Air at 6 to 8 bar lifts this piston 40 mm in a 120 mm cylinder, and a spring returns it; on the way it turns a shaft. Heights are from the floor it rests on. The shaft, 35 mm across with a helical slot, stands in the middle up to 71 mm. Rollers in the slot run on a 10 mm cross pin, 80 mm long, at 17 mm height, which this part carries. Two fixed 16 mm pins, 31 mm either side of the axis, hang from the ceiling at 175 mm down to 103 mm and stop it from turning. The spring is 90 mm inside and 114 outside. A sensor rod with an M6 x 1 stud, 8 mm long, goes on top. The reaction reaches 153 N m, and air must not pass into the spring's room. 160 are used a year.

The 153 N m comes back on the two fixed pins as 153000 / 62 = 2.5 kN each. At rest they reach 32 mm into the piston, so the pressure is 2500 / (16 x 32) = 4.9 MPa, which hard-anodised aluminium bears without bushes.

That needs height, so a tall hat, 86 mm across, stands on a 10 mm skirt with one seal groove. The hat also centres the spring, and its top at 135 mm meets the ceiling after 40 mm, which sets the stroke.

From below, a 35.5 mm bore clears the shaft up to 72 mm. The guide holes, 16.1 mm and 74 mm deep, come from above and end blind, as does the M6 thread, so none of them leaks. The cross pin's hole does pass through; it is reamed 0.03 mm under size for a press fit, which alone could leak along a score. So the pin is pressed in with retaining compound, put in the far hole and on the pin's trailing end to keep it off the rollers, and this makes the hole airtight.

Underneath, all but the outer rim is relieved by 1 mm, so air acts at once on nearly the whole face. It is turned from 6061-T6 bar.

The model, in build123d:

```python
"""Drive piston large. Slides on two guide pins; the rollers on its cross pin run in the cam shaft's slot."""

from collections import namedtuple
from math import radians, tan
from build123d import *

GROOVE_W = 3.15
GROOVE_DEPTH = 2.2
TAP_ROOM = 2
EDGE = 0.5
HSS, CARBIDE = 118, 140  # drill points
DRIVE_SPIGOT = 18
STROKE = 40
PISTON_H = 10
PISTON_PLAY = 0.1
Spring = namedtuple("Spring", "outer wire coils free fitted")
Drive = namedtuple("Drive", "name r bore length boss joint nose shaft hat guide guide_at guide_l grip pin pin_l roller roller_l twist sunk bush spring")
Bush = namedtuple("Bush", "wall length flange washer_bore washer")  # ISO 3547 flanged bush and ISO 6525 thrust washer; radii
LARGE = Drive("large", r=64.5, bore=60, length=258, boss=3, joint=38, nose=13, shaft=17.5, hat=43, guide=16, guide_at=31, guide_l=90, grip=18,
              pin=10, pin_l=80, roller=14, roller_l=15, twist=91.6, sunk=0, bush=Bush(2, 26, 23.5, 14, 24),
              spring=Spring(114, 12, 6, 266, 178))  # 2.9 to 4.25 kN
DRIVE_HEAD = 14
CAM_PIN_H = 17
CAM_OVERRUN = 8
CAM_BRIDGE = 6
TARGET_STUD_R = 3
TARGET_THREAD = 9.5
GUIDE_PLAY = 0.1
PIN_TIGHT = 0.03


def section(*corners, plane=Plane.XZ):
    """A closed outline; a corner with a third number is reached by an arc of that radius."""
    with BuildSketch(plane) as sketch:
        with BuildLine():
            for start, end in zip(corners, corners[1:] + corners[:1]):
                if len(end) == 3:
                    RadiusArc(start[:2], end[:2], end[2])
                else:
                    Line(start[:2], end)
        make_face()
    return sketch.sketch


def circle(r, at=(0, 0, 0), way=(0, 0, 1), bore=0):
    """A circle or ring that faces along way."""
    with BuildSketch(Plane(origin=at, z_dir=way)) as sketch:
        Circle(r)
        if bore:
            Circle(bore, mode=Mode.SUBTRACT)
    return sketch.sketch


def groove(r, floor, z, width):
    """The corners of a groove centred on z; a negative width where the outline runs downward."""
    return (r, z - width / 2), (floor, z - width / 2), (floor, z + width / 2), (r, z + width / 2)


def core_drill(d, pitch):
    return round(d - pitch + 0.01, 1)


def drill_point(d, point):
    return d / 2 / tan(radians(point / 2))


def drilled(d, depth, at, way, point=HSS):
    """Half section of a blind hole with the drill's point, and its axis."""
    return hole_section(at, way, (d / 2, 0), (d / 2, depth), (0, depth + drill_point(d, point)))


def tapped(d, pitch, depth, at, way, point=HSS):
    """Half section of a blind thread with the core hole under it, and its axis."""
    core, floor = core_drill(d, pitch), depth + TAP_ROOM * pitch
    return hole_section(at, way, (d / 2, 0), (d / 2, depth), (core / 2, depth), (core / 2, floor), (0, floor + drill_point(core, point)))


def hole_section(at, way, *corners):
    mouth = Plane(origin=at, z_dir=way)
    return section((0, 0), *corners, plane=Plane(origin=at, x_dir=mouth.x_dir, z_dir=-mouth.y_dir)), Axis(at, way)


Y = (0, 1, 0)
DOWN = (0, 0, -1)


def piston_skirt(bore, z=0, height=PISTON_H):
    """Up a piston's outside, past its seal."""
    r, top = bore - PISTON_PLAY, z + height
    return (r - EDGE, z), (r, z + EDGE), *groove(r, bore - GROOVE_DEPTH, z + height / 2, GROOVE_W), (r, top - 0.3), (r - 0.3, top)


def drive_floor(drive):
    return drive.joint + DRIVE_SPIGOT


def drive_ceiling(drive):
    return drive.length - DRIVE_HEAD - drive.nose


def hat_top(drive):
    return drive_ceiling(drive) - STROKE


CAM_TOP = CAM_PIN_H + STROKE + CAM_OVERRUN + CAM_BRIDGE  # above the cylinder's floor


def guide_depth(drive):
    return drive.guide_l - drive.grip + 2


drive = LARGE

top, bore, room = hat_top(drive) - drive_floor(drive), drive.shaft + 0.25, CAM_TOP + 1
with BuildPart() as piston:
    revolve(section((bore + EDGE, 1), (drive.bore - 7, 1), (drive.bore - 6, 0), *piston_skirt(drive.bore), (drive.hat, PISTON_H),
                    (drive.hat, top - EDGE), (drive.hat - EDGE, top), (0, top), (0, room), (bore, room), (bore, 1 + EDGE)), Axis.Z)
    extrude(circle((drive.pin - PIN_TIGHT) / 2, (0, 0, CAM_PIN_H), Y), drive.hat, both=True, mode=Mode.SUBTRACT)
    for x in (-drive.guide_at, drive.guide_at):
        revolve(*drilled(drive.guide + GUIDE_PLAY, guide_depth(drive), (x, 0, top), DOWN), mode=Mode.SUBTRACT)
    revolve(*tapped(2 * TARGET_STUD_R, 1, TARGET_THREAD, (0, 0, top), DOWN, CARBIDE), mode=Mode.SUBTRACT)

result = piston.part
```
